In a circuit breaker's closing toggle, a roller at each end of the knee pin runs on a drive cam and carries the force that holds the poles shut. The cam's dwell has a radius of 31.95 mm and must hold the pin's axis 39 mm from the cam's; from the middle plane, the cam's track spans 7.5 to 12.3 mm, a link's face stands at 5.2 mm and the pin's head or clip at 12.4 mm. The roller turns on a drawn-cup needle bearing, 10 mm outside and 6 mm long, and at a fault's peak of 145 kA it takes an estimated 1.4 kN, still to be tested; the yearly need is 8,000, each good for 10,000 closings without fresh grease.

The cam and the pin's place leave 39 - 31.95 = 7.05 mm for the roller's radius. I make it 14 mm across, so 0.05 mm of play remains and the toggle is not forced past its place.

With the 10 mm bore this leaves a 2 mm wall. The bearing's thin cup is pressed in and takes its roundness from that wall.

The roller is 7 mm long in a space of 7.2 mm. It covers the full width of the track and still turns freely between link and clip.

About 4.5 mm of its length touches the cam inside the edge chamfer. There 1.4 kN gives 0.418 x √(311 N/mm x 210,000 / 5.7) = 1.4 GPa. Soft steel would be rolled flat, so the roller is turned from 16MnCr5 and case-hardened. Hardening pulls the thin ring out of round, so the bore is ground to the bearing's press fit afterwards. The 0.3 mm chamfers keep sharp hardened edges off the track.

CAD program (CadQuery, mm):

```python
"""Knee roller. z runs outward from its inner end, which stands 5.3 mm from the middle plane."""

import cadquery as cq

NEEDLE_D = 10
KNEE_ROLLER = 7

KNEE_GRIP = 12.4
EYE_GRIP = 5.3
bore = NEEDLE_D
outside = 2 * KNEE_ROLLER
length = KNEE_GRIP - EYE_GRIP - 0.1

result = (
    cq.Workplane("XY")
    .circle(outside / 2)
    .extrude(length)
    .edges("%CIRCLE")
    .chamfer(0.3)
    .faces(">Z")
    .workplane(origin=(0, 0, 0))
    .hole(bore)
)
```
